A drone's motor mount grips the end of a 40 mm arm tube, and this piece presses on the tube from above through a window in the mount. With heights from the tube's axis and lengths from the motor's axis, the window is 32 mm wide and runs from the mount's inner end at 105 mm to 66 mm; the mount's flat top lies at 25 mm, with M4 threads at 98 and 74 mm, 27 mm to each side; the propeller passes above 100 mm. Lift tips the mount so that the tube pushes up on this piece with about 350 N, in spray and washing water, and 1,600 are needed a year.

The section is the same all along the tube, so it comes as an extruded 6061 profile with the 20 mm radius seat already in it. Sawing to 36 mm, hollowing and drilling finish it.

The body is 31 mm wide, 0.5 mm clear of the window on each side. Flanges 4 mm thick reach out to 31 mm from the middle for the four screws. They stand 1 mm above the mount's top, so the screws draw the piece onto the tube before the flanges can touch. The tube's 350 N puts 88 N on each screw, 9.5 mm from the flange's root, which is about 17 N/mm². Tightening bends the flanges more: 1 kN a screw gives about 200 N/mm², so the torque has to be limited to about 0.8 N·m.

The body rises to 56 mm above the axis. A pocket from below leaves a roof of 3 mm and walls of 3 to 5 mm, so the tube bears on a frame-shaped rim and little metal is carried.

The model, in CadQuery:

```python
"""Tube clamp. Four screws draw it down onto the tube; it is hollow from below."""

import cadquery as cq

SIDES = (1, -1)
CLEAR = {3: 3.4, 4: 4.5, 5: 5.5, 6: 6.6}

TUBE_D = 40
PLATFORM_Z = 25  # under the motor
PLATFORM_HALF = 31
CLAMP_X = (-104, -68)
CLAMP_GAP = 1  # what the screws can draw up
CLAMP_HALF = 15.5
CLAMP_FLANGE = 4
CLAMP_TOP = 56
CLAMP_SCREW_X = (-98, -74)
SCREW_Y = 27
CLAMP_SCREWS = [(x, y * SCREW_Y) for x in CLAMP_SCREW_X for y in SIDES]

CAP_Z = PLATFORM_Z + CLAMP_GAP
# right half of the section: y, z, corner radius
CAP_SECTION = [
    (CLAMP_HALF, 11, 0), (CLAMP_HALF, CAP_Z, 0.5), (PLATFORM_HALF, CAP_Z, 0.5), (PLATFORM_HALF, CAP_Z + CLAMP_FLANGE, 1), (CLAMP_HALF + 2, CAP_Z + CLAMP_FLANGE, 2),
    (CLAMP_HALF, CLAMP_TOP, 4),
]
CAP_POCKET = (3, 12.5, CLAMP_TOP - 3, 5.2)

length = CLAMP_X[1] - CLAMP_X[0]
middle = sum(CLAMP_X) / 2
side = cq.Workplane("YZ", origin=(CLAMP_X[0], 0, 0))

right = [(y, z) for y, z, _ in CAP_SECTION]
left = [(-y, z) for y, z in reversed(right)]
cap = side.polyline(right + left).close().extrude(length)
for y, z, radius in CAP_SECTION:
    if radius:
        cap = (
            cap.edges("|X")
            .filter(lambda e: abs(abs(e.Center().y) - y) < 1e-3 and abs(e.Center().z - z) < 1e-3)
            .fillet(radius)
        )

tube = side.circle(TUBE_D / 2).extrude(length)

wall, half, roof, corner = CAP_POCKET
pocket = (
    cq.Workplane("XY", origin=(middle, 0, 0))
    .rect(length - 2 * wall, 2 * half)
    .extrude(roof)
    .edges("|Z")
    .fillet(corner)
)

screw_holes = (
    cq.Workplane("XY", origin=(0, 0, CAP_Z))
    .pushPoints(CLAMP_SCREWS)
    .circle(CLEAR[4] / 2)
    .extrude(CLAMP_FLANGE + 0.5)
)

result = cap.cut(tube).cut(pocket).cut(screw_holes)
```
